Two gearmotors drive each side of a small indoor robot, and one part per side, two a year, holds the pair by their faces. With the first output shaft as datum, x along the robot and y up, the second shaft is at x 116, y 0 mm. Each motor has a 16 mm boss round its shaft and four M4 threads at x ±13.4 and y −0.8 and 26 from it, weighs 0.58 kg, is 130 mm long, reacts with up to 4 N m and passes on up to 270 N of its belt's pull. The shafts' outer ends run in bearings in the robot's side, which are also 116 mm apart and take the rest of the pull. Four posts with M4 threads join the part to the robot's side, at (155, −11), (85, 8), (31, 8) and (−31, 8); the deck's underside is at y 50. On one side of the robot a beam over the batteries passes below the part, with its top at y −19.

All interfaces lie in one plane, so a flat plate is enough. Each motor's 4 N m goes into four screws on a radius of 19 mm: 4 / (4 x 0.019) = 53 N a screw. The belt adds 270 / 4 = 68 N, and 3 mm of 5052 aluminium bears both easily. A folded bracket would add bends and tolerance between the two shafts for no gain.

Laser cutting places both motor holes in one pass, so the distance between the holes comes from the machine and not from assembly. The boss holes are 16.3 mm and locate each motor to 0.15 mm either way. The shaft distance can thus be 0.3 mm out, which would strain the bearings at the shafts' outer ends, so the shafts are set 116 mm apart as the motors' screws are tightened. The screw holes are 4.5 mm.

The outline follows the fixings: 201 mm long and 52 mm high, with the upper corners cut away and all corners rounded by 6 mm. Its lower edge, at y −18, clears the beam over the batteries by 1 mm. A round opening of 28 mm lies between the two middle posts. One shape serves both sides of the robot, turned half round. Tumbling takes off the burr, and inside the hull it needs no paint.

The model, in CadQuery:

```python
"""Motor plate. x runs along the robot from its middle and y up from the floor; the brief's datum shaft is at (-29, 200)."""

import cadquery as cq

CLEAR = {2: 2.4, 3: 3.4, 4: 4.5, 5: 5.5, 6: 6.6}
MOTORS = [(87, 200), (-29, 200)]
MOTOR_OFFSET = 12.6
MOTOR_BOSS = 16
MOTOR_SCREWS = [(u, MOTOR_OFFSET + v) for u in (-13.4, 13.4) for v in (-13.4, 13.4)]
POSTS = [(126, 189), (56, 208), (2, 208), (-60, 208)]
PLATE_T, PLATE_OUTLINE = 3, [(-68, 182), (133, 182), (133, 196), (108, 234), (-52, 234), (-68, 216)]


def motor_screws():
    return [(u + du, v + dv) for u, v in MOTORS for du, dv in MOTOR_SCREWS]


plate = (
    cq.Workplane("XY")
    .polyline(PLATE_OUTLINE)
    .close()
    .extrude(PLATE_T)
    .edges("|Z")
    .fillet(6)
    .faces(">Z")
    .workplane(origin=(0, 0, PLATE_T))
    .pushPoints([((POSTS[1][0] + POSTS[2][0]) / 2, POSTS[1][1])])
    .hole(2 * 14)
    .pushPoints(MOTORS)
    .hole(MOTOR_BOSS + 0.3)
    .pushPoints(POSTS + motor_screws())
    .hole(CLEAR[4])
)

result = plate
```
